Two of these replaceable plates grip the work in a 90 mm vise, one on each jaw, so 10,000 are needed a year.

- Seat: a flat step in an iron jaw, 90 mm wide, with a ledge below. The gripping face must lie 10.5 mm in front of the step.
- Fixing points: two M5 tapped holes in the step, 45 mm apart and 7.5 mm above the ledge. They take ISO 10642 countersunk screws, 16 mm long, with 11.2 mm heads. The thread in the jaw is 9.5 mm deep.
- The jaw casting rises 14.8 mm above the ledge. The plate should stand above it, but by no more than 5 mm.
- Load: 4 kN on the face, from hard and sometimes narrow work that must not slip in any direction.
- Closed plates should meet evenly, with their tops level.

Hard work would soon flatten soft teeth, so the plate is C45 with a hardened face. It is milled from flat stock, toothed, drilled and then hardened. The back and top are ground last, so that the plates meet evenly with level tops.

The height is 17.8 mm: 18 mm flat less 0.2 mm ground off. That puts the top 3 mm above the casting, so the work touches steel first.

Upright V-grooves, 1 mm deep at 2.5 mm pitch, stop work sliding sideways. Six shallower level grooves, 0.5 mm deep, cross them and resist slipping up or down.

The screw heads sit 2 mm below the face, 1 mm under the deepest grooves, and never touch the work. That leaves 7.5 mm of screw in the jaw, short of the end of its thread. The countersinks are 12 mm across, so the heads go fully in.

The model, in FreeCAD:

```python
"""Jaw plate. Lies on its back, teeth up; +y is its top edge."""

import FreeCAD as App
import Part
from FreeCAD import Vector

JAW_TOP = 124
JAW_W = 90
PLATE_T, PLATE_FLAT, PLATE_GROUND = 10.5, 18, 0.2
PLATE_H = PLATE_FLAT - PLATE_GROUND
SEAT_Z = JAW_TOP - PLATE_H
TOOTH_PITCH, TOOTH_DEPTH, TOOTH_COLUMNS = 2.5, 1, 35
ROW_DEPTH, TOOTH_ROWS = 0.5, 6  # level grooves across the teeth
JAW_SCREW_HEAD = 11.2
JAW_SCREW_Y, JAW_SCREW_Z, JAW_SCREW_SUNK = 22.5, SEAT_Z + 7.5, 2
JAW_SCREW_CLEAR, JAW_SCREW_SINK_D = 5.5, 12
SINK_DEPTH = JAW_SCREW_SUNK - (JAW_SCREW_SINK_D - JAW_SCREW_HEAD) / 2

X, Y, Z = Vector(1, 0, 0), Vector(0, 1, 0), Vector(0, 0, 1)

plate = Part.makeBox(JAW_W, PLATE_H, PLATE_T, Vector(-JAW_W / 2, -PLATE_H / 2, 0))

for across, along, count, depth in (
    (X, Y, TOOTH_COLUMNS, TOOTH_DEPTH),
    (Y, X, TOOTH_ROWS, ROW_DEPTH),
):
    grooves = []
    for i in range(count):
        centre = across * ((i - (count - 1) / 2) * TOOTH_PITCH) + Z * PLATE_T - along * JAW_W
        corners = [
            centre + across * depth,
            centre + Z * depth,
            centre - across * depth,
            centre - Z * depth,
        ]
        profile = Part.Face(Part.makePolygon(corners + corners[:1]))
        grooves.append(profile.extrude(along * (2 * JAW_W)))
    plate = plate.cut(Part.makeCompound(grooves))

screw_y = JAW_SCREW_Z - SEAT_Z - PLATE_H / 2
sink_z = PLATE_T - SINK_DEPTH
cone_h = (JAW_SCREW_SINK_D - JAW_SCREW_CLEAR) / 2
for x in (-JAW_SCREW_Y, JAW_SCREW_Y):
    sink = Part.makeCylinder(JAW_SCREW_SINK_D / 2, SINK_DEPTH, Vector(x, screw_y, sink_z))
    cone = Part.makeCone(
        JAW_SCREW_CLEAR / 2, JAW_SCREW_SINK_D / 2, cone_h, Vector(x, screw_y, sink_z - cone_h)
    )
    hole = Part.makeCylinder(JAW_SCREW_CLEAR / 2, sink_z, Vector(x, screw_y, 0))
    plate = plate.cut(sink).cut(cone).cut(hole)

result = plate.removeSplitter()
Part.show(result)
```
